- Robot arm link: carries the wrist and houses its motor.
- Datum: elbow axis x 0, wrist axis x 160, mid-plane z 0.
- Upper arm: cheeks 82 mm apart.
- Elbow drive: output face z 22, Ø45 pilot, eight M3 on Ø34; housing Ø74 to z 34, its screw heads to z 31, Ø54 to z 25.
- Elbow bearing: 52 OD × 7, outer −z side.
- Wrist: 46 wide, sweeps radius 57.
- Wrist drive: Ø48 body, flange Ø62 seated at z 33, six M3 on Ø55. Opposite: Ø32 stub, four M3 on Ø39.
- Motor: 25 square, 76 long, across at x 80; its plate seats at z 37, M3 at x 86, y ±20.
- Stop pins: Ø8 from the upper arm at radius 33.5, −z side, its tip at z −33 with a 0.4 mm chamfer, running from 70° to 300° about +z, 36 N m; Ø6 held at x 186.5.
- Harness enters on the elbow axis, −z side.
- Covers: M3 at (118, −27), (126, 27) on +z; y mirrored on −z.
- Gauge pins for setting the encoders: Ø3 at (32.5, 0) and (193, 0), −z side.
- Also on −z: air manifold, M3 at (108.5, 15.5), (108.5, 25.5); lead clip, M3 at (110, −7); transport bracket, M3 at (48, 32); earth, M4 at (116, 3).
- Lead clamp: inside the room on its +z wall, M3 at (71, −21), Ø3 peg at (80, −21).
- Indoors; 1,000 a year.

The part is a closed room at one end and a fork at the other, so I sand cast it in A356 with one core for each, then mill it from both sides.

- Width is 79 mm, which leaves 1.5 mm to each upper arm cheek. The fork gap is 49 mm, the same clearance for the wrist, and its root is cut to radius 59 to pass the 57 mm sweep.
- The fork's cheeks are 15 mm thick. They hold the wrist drive on one side and the stub and stop pin on the other.
- The elbow drive bolts to an inner web, 6 mm thick under the screw heads. At 36 N m each of the eight screws sees 36 / 0.017 / 8 = 265 N.
- The elbow stop track is 7 mm deep. Its upper 3 mm leaves room for a pad; the metal end below takes 1,075 N on 8 × 3.1 mm, or 43 MPa.
- At the mid-plane the room's side walls are 5.5 mm and its end wall toward the fork is 3.5 mm. A window in the −z face lets the motor's rear, the leads and a key in.

The model, in build123d:

```python
"""Forearm."""

import math
from collections import namedtuple
from functools import cache
from build123d import *

def cos(degrees):
    return math.cos(math.radians(degrees))


def tan(degrees):
    return math.tan(math.radians(degrees))


def polar(radius, degrees, about=(0, 0)):
    return about[0] + radius * cos(degrees), about[1] + radius * cos(degrees - 90)


def ring(diameter, count, start=0, about=(0, 0)):
    return [polar(diameter / 2, start + 360 * k / count, about) for k in range(count)]


def grid(xs, ys):
    return [(x, y) for x in xs for y in ys]


def span(belt):
    """The distance between the pulleys of an endless belt."""
    straight = (belt.teeth - (belt.driven + belt.driver) / 2) * belt.pitch
    step = (belt.driven - belt.driver) * belt.pitch / math.tau
    return (straight + math.sqrt(straight**2 - 8 * step**2)) / 4


FOREARM = 160
RANGE = {"waist": (-150, 150), "shoulder": (-60, 120), "elbow": (-110, 120), "pitch": (-90, 90), "roll": (-200, 200)}
WRIST_AT = (FOREARM, 0)
CAST_DRAFT, CAST_R, ROOT_R = 1.1, 4, 2.5
LEAD_IN = 0.5
TIGHT = 0.025
DOWEL_GRIP = 0.02
PITCH = {3: 0.5, 4: 0.7, 5: 0.8, 6: 1, 8: 1.25, 9: 0.75, 10: 1.5}
CLEAR = {3: 3.4, 4: 4.5, 5: 5.5, 6: 6.6, 8: 9}
PIN_D = 3
EDGE_BREAK, SLOT_FLARE = 0.3, 30  # on cut edges that a hand meets, and at this angle round the mouth of a pin's slot
CENTRE = [(0, 0)]
Hollow = namedtuple("Hollow", "od flange pcd screws body depth out_z in_z bore shaft out_d out_pcd out_screw in_d in_pcd")
SIZE_14 = Hollow(74, 7, 64, 8, 54, 26, 19, -32.5, 14, 18, 45, 34, 3, 27, 20.5)
OUTPUT_SCREWS = 8
PILOT = 2
Flat = namedtuple("Flat", "od length body body_z flange_z pcd out_d out_h out_pcd mouth cam_z hub_z")
FLAT_11 = Flat(62, 16.5, 48, 2.5, 11.5, 55, 34, 6.5, 23, 30, 7, 11.5)
FLAT_SCREWS = 6
FLAT_START = 30
Belt = namedtuple("Belt", "pitch teeth driven driver")
PITCH_BELT = Belt(2, 100, 20, 20)
ELBOW_BEARING = (40, 52, 7)
WRIST_BEARING = (30, 37, 4)
Stop = namedtuple("Stop", "d length radius place zero sense depth pad_l pad_t soft hard")
STOPS = {
    "waist": Stop(10, 28, 57, 180, 0, 1, 7, 18, 3, 1, 2.5),
    "shoulder": Stop(12, 22, 46, 0, 90, -1, 7, 16, 3, 1, 2.5),
    "elbow": Stop(8, 16, 33.5, 180, 0, 1, 7, 8, 3, 0.3, 0.8),
    "pitch": Stop(6, 20, 26.5, 0, -90, -1, 4, 7, 2, 0.5, 1.5),
}
TRACK_PLAY = 0.5
ORIGIN = {"waist": 0, "shoulder": 30, "elbow": 90, "pitch": 0, "roll": 0}
ORIGIN_HOLES = {"shoulder": (46, 180), "elbow": (32.5, -90), "pitch": (33, 0), "roll": (34, 0)}  # radius and angle in the outer piece
Clamp = namedtuple("Clamp", "bore width screw foot")
LEAD_CLAMP = Clamp(9, 8, 3, (-9, 0))
PEG_HOLE = 3.2
BASE_H = 162.5
LINK_HALF, JOINT_GAP = 39.5, 1.5
WEB_Z = 13
ELBOW_SEAT_Z = 16
ELBOW_RECESS = 76
FORK_HALF = LINK_HALF + JOINT_GAP
Stub = namedtuple("Stub", "bearing bore pilot reach flange pcd screw")
FOREARM_R, HOOD_R, FORK_R, FOREARM_BAND, FOREARM_FACET, FORK_ROOT = 43.5, 41, 38.5, 20, 5.5, 108
FOREARM_COVER_SCREWS = [(118, -27), (126, 27)]
MANIFOLD_SCREWS = grid([108.5], (-25.5, -15.5))
TRANSPORT_SCREW_AT = [(48, 32)]
FOREARM_WALL, FOREARM_ROOM_Z = 5.5, (-29, 31)
HARNESS_WINDOW = [(58, 6), (70.5, 30.5), (104, 30.5), (104, 20), (96, 8)]
FOREARM_CLAMP_AT = [(80, 21)]
WRIST_CLIP_AT = [(110, 7)]
FOREARM_EARTH_AT = [(116, -3)]
PITCH_MOTOR_X, PITCH_MOTOR_Z, PITCH_MOTOR_WINDOW = FOREARM - span(PITCH_BELT), 37, (30, 27)
SMALL_PLATE, SMALL_PLATE_SLOTS = [(-15, 13), (-4, 26), (16, 26)], grid([6], (-20, 20))
PITCH_PLATE_SCREWS = [(PITCH_MOTOR_X + x, y) for x, y in SMALL_PLATE_SLOTS]
WRIST_HALF = 23
TAIL_R = 57
WRIST_PILOT = 1.5
WRIST_STUB = Stub(WRIST_BEARING, 24, 32, LINK_HALF - WRIST_HALF, 46, 39, 3)
PITCH_UNIT_Z = WRIST_HALF - WRIST_PILOT
WORLD, FLIP = Location(), Rot(180, 0, 0)
SIDE = Plane.XZ  # seen from -Y: its heights count toward -Y


def circles(d, at=CENTRE):
    with BuildSketch() as outline:
        with Locations(*at):
            Circle(d / 2)
    return outline.sketch


def rounded_polygon(corners, radius):
    with BuildSketch() as outline:
        with BuildLine():
            FilletPolyline(*corners, radius=radius, close=True)
        make_face()
    return outline.sketch


def both_sides(half):
    """The corners of an outline that is symmetric about X."""
    return [(x, -y) for x, y in half] + half[::-1]


def rounded_rectangle(length, width, radius, at=(0, 0)):
    with BuildSketch() as outline:
        with Locations(at):
            RectangleRounded(length, width, radius)
    return outline.sketch


def link_outline(r0, r1, length):
    """Two round ends and their tangents."""
    lean = math.degrees(math.acos((r0 - r1) / length))
    (x0, y0), (x1, y1) = polar(r0, lean), polar(r1, lean, (length, 0))
    with BuildSketch() as outline:
        with BuildLine():
            Line((x0, -y0), (x1, -y1))
            ThreePointArc((x1, -y1), (length + r1, 0), (x1, y1))
            Line((x1, y1), (x0, y0))
            ThreePointArc((x0, y0), (-r0, 0), (x0, -y0))
        make_face()
    return outline.sketch


def prism(outline, z0, z1, draft=0, plane=Plane.XY):
    """The outline drawn from z0 to z1, narrowing by the draft as it goes."""
    solids = []
    for face in outline.faces():
        solid = Solid.extrude(plane.offset(z0) * face, plane.z_dir * (z1 - z0))
        walls = [f for f in solid.faces() if abs(f.normal_at().dot(plane.z_dir)) < 0.5]
        solids.append(solid.draft(walls, plane.offset(z0), draft if z1 > z0 else -draft) if draft else solid)
    return Part(solids)


def forearm_outline(inset=0):
    """The hood over the motor, and the slimmer cheeks of the fork."""
    with BuildSketch() as outline:
        add(link_outline(FOREARM_R - inset, HOOD_R - inset, FOREARM))
        split(bisect_by=Plane.YZ.offset(FORK_ROOT - 0.5 - inset), keep=Keep.BOTTOM)
        add(link_outline(FORK_R + 1 - inset, FORK_R - inset, FOREARM))
    return outline.sketch


@cache
def forearm_outer():
    """A nearly flat band along the middle, and a facet toward each side."""
    with BuildPart() as body:
        for side in (-1, 1):
            add(prism(forearm_outline(), 0, side * FOREARM_BAND, CAST_DRAFT))
            add(prism(forearm_outline(FOREARM_BAND * tan(CAST_DRAFT)), side * FOREARM_BAND, side * LINK_HALF, FOREARM_FACET))
    return body.part


@cache
def fork_gap(half=WRIST_HALF + JOINT_GAP):
    with BuildSketch() as gap:
        with Locations((FOREARM, 0)):
            Circle(TAIL_R + 2)
            RectangleRounded(2 * (FOREARM - FORK_ROOT), 2 * TAIL_R + 20, 5)
    return prism(gap.sketch, -half, half)


@cache
def forearm_room():
    with BuildSketch() as side:
        add(link_outline(FOREARM_R - FOREARM_WALL, HOOD_R - FOREARM_WALL, FOREARM))
        split(bisect_by=Plane.YZ.offset(FORK_ROOT - 4), keep=Keep.BOTTOM)
        with Locations(WRIST_AT):
            Circle(TAIL_R + 5.5, mode=Mode.SUBTRACT)
        fillet(side.vertices().group_by(Axis.X)[-1].sort_by(Axis.Y)[::3], CAST_R)
    with BuildPart() as room:
        for end in FOREARM_ROOM_Z:
            add(prism(side.sketch, 0, end, CAST_DRAFT))
        add(prism(circles(2 * FOREARM_R + 2), LINK_HALF, WEB_Z, 2), mode=Mode.SUBTRACT)
        fillet([e for e in room.edges() if all(abs(v.Z) > 1 for v in e.vertices())], ROOT_R)
    return room.part


Cut = namedtuple("Cut", "name kind d at z0 z1 plane", defaults=[Plane.XY])


def hole_profile(cut):
    """Radius and depth along a round feature, from its mouth."""
    r, depth = cut.d / 2, abs(cut.z1 - cut.z0)
    if cut.kind == "tap":
        core = r - PITCH[cut.d] / 2
        return [(r, 0), (r, depth), (core, depth), (core, depth + 2 * PITCH[cut.d])]
    if cut.kind == "seat":
        return [(r + LEAD_IN, 0), (r, LEAD_IN), (r, depth)]
    if cut.kind == "ream":
        return [(r + 0.3, 0), (r, 0.3), (r, depth), (r - 0.1, depth), (r - 0.1, depth + 0.6)]
    return [(r, 0), (r, depth)]


def turned(profile):
    """A body of revolution about Z from its corners (radius, z)."""
    with BuildPart() as body:
        with BuildSketch(Plane.XZ):
            Polygon(*profile, align=None)
        revolve(axis=Axis.Z)
    return body.part


def on(frame, points, z=0, flip=False, turn=0):
    """Places at points of a frame, at height z, turned about and, if flipped, facing down its Z."""
    frame = frame.location if isinstance(frame, Plane) else frame
    return [frame * Pos(x, y, z) * Rot(0, 0, turn) * (FLIP if flip else WORLD) for x, y in points]


def track_outline(cut):
    centre, radius, first, last = cut.at
    with BuildSketch() as track:
        if last - first == 360:
            with Locations(centre):
                Circle(radius + cut.d / 2)
                Circle(radius - cut.d / 2, mode=Mode.SUBTRACT)
        else:
            SlotArc(Edge.make_three_point_arc(*(polar(radius, a, centre) for a in (first, (first + last) / 2, last))), cut.d)
    return track.sketch


def slot_mouth(cut):
    with BuildSketch() as mouth:
        add(cut.at)
        offset(amount=EDGE_BREAK)
    return mouth.sketch


def machine(cuts):
    """Cuts the features from the part that is being built."""
    for cut in cuts:
        if cut.kind == "slot":
            add(prism(slot_mouth(cut), cut.z0, cut.z0 + math.copysign(EDGE_BREAK / tan(SLOT_FLARE), cut.z1 - cut.z0), SLOT_FLARE, cut.plane), mode=Mode.SUBTRACT)
        if cut.kind in ("pocket", "slot", "track"):
            add(prism(track_outline(cut) if cut.kind == "track" else cut.at, cut.z0, cut.z1, plane=cut.plane), mode=Mode.SUBTRACT)
        else:
            profile = hole_profile(cut)
            tool = turned([(0, 0), *profile, (0, profile[-1][1])])
            with Locations(*on(cut.plane, cut.at, cut.z0, cut.z1 < cut.z0)):
                add(tool, mode=Mode.SUBTRACT)


def stop_angles(joint, beyond):
    """The angles round a track at which its pin stands so far beyond the two ends of the range."""
    stop = STOPS[joint]
    first, last = sorted(stop.zero + stop.place + stop.sense * limit for limit in RANGE[joint])
    return first - beyond, last + beyond


def pad_sweep(stop):
    """The angle from the centre of a pad's hollow face to that of its round end."""
    return math.degrees(stop.pad_l / stop.radius)


def stop_track(joint, face, inward, plane=Plane.XY):
    """A shallow track whose ends hold the pads, and a shorter one in its floor whose ends stop the pin."""
    stop = STOPS[joint]
    play = math.degrees(TRACK_PLAY / 2 / stop.radius)
    beds, ends = (((0, 0), stop.radius, *stop_angles(joint, beyond)) for beyond in (stop.soft + pad_sweep(stop), stop.hard - play))
    return [
        Cut("stop track and pad beds", "track", stop.d + TRACK_PLAY, beds, face, face + inward * stop.pad_t, plane),
        Cut("stop track to its metal ends", "track", stop.d + TRACK_PLAY, ends, face + inward * stop.pad_t, face + inward * stop.depth, plane),
    ]


TRACKS = {
    "waist": stop_track("waist", BASE_H - JOINT_GAP, -1),
    "shoulder": stop_track("shoulder", -LINK_HALF, 1),
    "elbow": stop_track("elbow", -LINK_HALF, 1),
    "pitch": stop_track("pitch", WRIST_HALF, -1, SIDE),
}


def origin_hole(joint):
    """Where the gauge pin enters the link that has the stop track."""
    radius, angle = ORIGIN_HOLES[joint]
    return [polar(radius, angle + STOPS[joint].zero + STOPS[joint].sense * ORIGIN[joint])]


def shifted(points, dx=0, dy=0):
    return [(x + dx, y + dy) for x, y in points]


def mirrored(points):
    return [(x, -y) for x, y in points]


def output_holes(unit):
    return ring(unit.out_pcd, OUTPUT_SCREWS)


def flat_holes(pcd, about=(0, 0)):
    return ring(pcd, FLAT_SCREWS, FLAT_START, about)


def stub_holes(stub, about=(0, 0)):
    return ring(stub.pcd, 4, 45, about)


def driven_seats(unit, recess, bearing, seat_z):
    """What a link needs to hang between a reducer's output and a support bearing."""
    face = FORK_HALF - unit.out_z
    return [
        Cut("reducer recess", "sink", recess, CENTRE, LINK_HALF, face + PILOT),
        Cut("output pilot", "seat", unit.out_d, CENTRE, face + PILOT, face),
        Cut("shaft clearance", "sink", unit.shaft + 4, CENTRE, face, WEB_Z - 1),
        Cut("output screws", "drill", CLEAR[unit.out_screw], output_holes(unit), face, WEB_Z),
        Cut("bearing seat", "seat", bearing[1] - TIGHT, CENTRE, -LINK_HALF, bearing[2] - LINK_HALF),
        Cut("bearing shoulder", "sink", bearing[1] - 4, CENTRE, bearing[2] - LINK_HALF, 11 - LINK_HALF),
        Cut("screw seat on the web", "sink", unit.out_pcd + 10, CENTRE, WEB_Z - 1, seat_z),
    ]


def small_plate_outline(grow=0, x=0):
    with BuildSketch() as outline:
        add(rounded_polygon(shifted(both_sides(SMALL_PLATE), x), 3))
        if grow:
            offset(amount=grow)
    return outline.sketch


FORK_INSIDE, PITCH_FLANGE_Z = WRIST_HALF + JOINT_GAP, PITCH_UNIT_Z + FLAT_11.flange_z
WRIST_STOP_AT = [(FOREARM + STOPS["pitch"].radius, 0)]
LEAD_CLAMP_SCREW_AT = mirrored(shifted(FOREARM_CLAMP_AT, *LEAD_CLAMP.foot))
FOREARM_CUTS = [
    *driven_seats(SIZE_14, ELBOW_RECESS, ELBOW_BEARING, ELBOW_SEAT_Z),
    *TRACKS["elbow"],
    Cut("elbow origin pin hole", "ream", PIN_D, origin_hole("elbow"), -LINK_HALF, 5 - LINK_HALF),
    Cut("wrist origin pin hole", "ream", PIN_D, [polar(*ORIGIN_HOLES["pitch"], WRIST_AT)], -LINK_HALF, 0.3 - FORK_INSIDE),
    Cut("clamp screw's spot face", "sink", 9, LEAD_CLAMP_SCREW_AT, LINK_HALF, PITCH_MOTOR_Z),
    Cut("clamp screw", "tap through", LEAD_CLAMP.screw, LEAD_CLAMP_SCREW_AT, PITCH_MOTOR_Z, FOREARM_ROOM_Z[1]),
    Cut("clamp peg", "drill", PEG_HOLE, mirrored(FOREARM_CLAMP_AT), PITCH_MOTOR_Z, FOREARM_ROOM_Z[1]),
    Cut("earth screw", "tap", 4, mirrored(FOREARM_EARTH_AT), -LINK_HALF, 8 - LINK_HALF),
    Cut("wrist reducer flange seat", "sink", FLAT_11.od + 1, [WRIST_AT], LINK_HALF, PITCH_FLANGE_Z),
    Cut("wrist reducer bore", "seat", FLAT_11.body, [WRIST_AT], PITCH_FLANGE_Z, FORK_INSIDE - 1),
    Cut("wrist reducer screws", "tap through", 3, flat_holes(FLAT_11.pcd, WRIST_AT), PITCH_FLANGE_Z, FORK_INSIDE),
    Cut("motor plate seat", "pocket", 8, small_plate_outline(1.5, PITCH_MOTOR_X), LINK_HALF, PITCH_MOTOR_Z),
    Cut("motor window", "pocket", 8, rounded_rectangle(*PITCH_MOTOR_WINDOW, 4.5, (PITCH_MOTOR_X, 0)), PITCH_MOTOR_Z, FOREARM_ROOM_Z[1] - 1),
    Cut("motor plate screws", "tap through", 3, PITCH_PLATE_SCREWS, PITCH_MOTOR_Z, FOREARM_ROOM_Z[1]),
    Cut("belt cover screws", "tap", 3, FOREARM_COVER_SCREWS, LINK_HALF, LINK_HALF - 7),
    Cut("stub bore", "seat", WRIST_STUB.pilot, [WRIST_AT], -LINK_HALF, 1 - FORK_INSIDE),
    Cut("harness window", "pocket", 6, rounded_polygon(both_sides(HARNESS_WINDOW), 3.5), -LINK_HALF, FOREARM_ROOM_Z[0] + 3),
    Cut("stub, cover, manifold and clip screws", "tap", 3, stub_holes(WRIST_STUB, WRIST_AT) + mirrored(FOREARM_COVER_SCREWS + MANIFOLD_SCREWS + WRIST_CLIP_AT), -LINK_HALF, 7 - LINK_HALF),
    Cut("wrist stop pin", "ream", STOPS["pitch"].d - DOWEL_GRIP, WRIST_STOP_AT, -LINK_HALF, 0.3 - FORK_INSIDE),
    Cut("transport bracket thread", "tap through", 3, TRANSPORT_SCREW_AT, -LINK_HALF, FOREARM_ROOM_Z[0]),
]

with BuildPart() as forearm:
    add(forearm_outer())
    add(fork_gap(), mode=Mode.SUBTRACT)
    add(forearm_room(), mode=Mode.SUBTRACT)
    machine(FOREARM_CUTS)

result = forearm.part
```
